Each rotor of our spraying drone hangs on a folding arm, and this is the fixed inner piece, from the body to the hinge. All distances are from the aircraft's centre, along the arm.

Two split clamps with 40 mm bores, 14 mm wide, grip it at 80 and 150. Beside them, vertical spacers 6 mm in diameter cross the arm at 91 and 139 and key it. The arm is glued into the hinge's socket, which begins at 250, narrows from 40.9 to 40.1 mm and ends in a stop at 286; two vertical M3 bolts cross it at 256 and 266.

Two 4 mm power leads and a 2.5 mm signal lead run through the inside, loosely coiled at about 12 mm radius. The rotor lifts with up to 147 N at 650. Expect spray, washing and sun. Yearly need: 8,000.

The clamps and the socket call for a 40 mm round, and the leads need it hollow, so drawn tube is the obvious start. It is 6061-T6, sawn, drilled in a jig, deburred and anodised against the spray. A power lead that chafes through on a sharp edge can stop the rotor in flight. So the bore's ends are chamfered by 0.3 mm, and an abrasive brush drawn through the bore clears the cross holes of burrs inside, both before anodising. The chamfer leaves 1.2 mm of the wall to bear on the hinge's stop.

The largest moment is at the outer clamp: 147 N x 0.50 m = 73.5 N m. With a 37 mm bore the section modulus is 1,683 mm³, which gives 44 MPa. The spacer hole at 139 lies in the most stressed fibres. There the moment has dropped to 62 N m, and the reduced section sees about 46 MPa nominal. That is a sixth of the alloy's yield, which leaves room for the rise at the hole's edge.

The tube is 216 mm long. It starts at 70, 3 mm inboard of the first clamp, and ends on the hinge's stop. Its cross holes are 6.2 mm for the spacers, a close fit because they key the arm, and 3.4 mm for the hinge bolts.

The part in build123d (millimetres):

```python
"""Inner arm, along X from its inboard end, which lies 70 mm from the aircraft's centre; Z is up."""

from build123d import *

CLEAR = {3: 3.4, 4: 4.5, 5: 5.5}  # ISO 273 clearance holes
CLAMP_RADII = (80, 150)
SPACER_HOLE_D = 6.2
ARM_SPACER_STEP = 11  # beside each clamp a bolt crosses the tube, in a spacer that takes its squeeze
ARM_SPACER_RADII = (CLAMP_RADII[0] + ARM_SPACER_STEP, CLAMP_RADII[1] - ARM_SPACER_STEP)
INNER_D, INNER_BORE, INNER_L, INNER_START = 40, 37, 216, 70
BORE_CHAMFER = 0.3  # at both ends, where the leads run over the edge
JOINT_X = 290  # where the hinge halves meet; the sizes below count from it
HINGE_BOLTS = (-34, -24)
Z = Vector(0, 0, 1)


def boss(start, way, d, length, taper=0, mode=Mode.ADD):
    with BuildSketch(Plane(start, z_dir=way)) as sketch:
        Circle(d / 2)
    extrude(sketch.sketch, length, taper=taper, mode=mode)


def bore(start, way, d, length, taper=0):
    boss(start, way, d, length, taper, Mode.SUBTRACT)


def cross_hole(centre, way, d, length=120):
    bore(Vector(centre) - way * length / 2, way, d, length)


INNER_ARM_HOLES = [*[(r - INNER_START, Z, SPACER_HOLE_D) for r in ARM_SPACER_RADII],
                   *[(JOINT_X + bolt - INNER_START, Z, CLEAR[3]) for bolt in HINGE_BOLTS]]
d = INNER_D
inside = INNER_BORE
length = INNER_L
cross_holes = INNER_ARM_HOLES

with BuildPart() as part:
    with BuildSketch(Plane.YZ):
        Circle(d / 2)
        Circle(inside / 2, mode=Mode.SUBTRACT)
    extrude(amount=length)
    chamfer([edge for edge in part.edges().filter_by(GeomType.CIRCLE) if edge.radius < d / 2], BORE_CHAMFER)
    for x, way, size in cross_holes:  # brushed free of burrs inside, before anodising
        cross_hole((x, 0, 0), way, size)

result = part.part
```
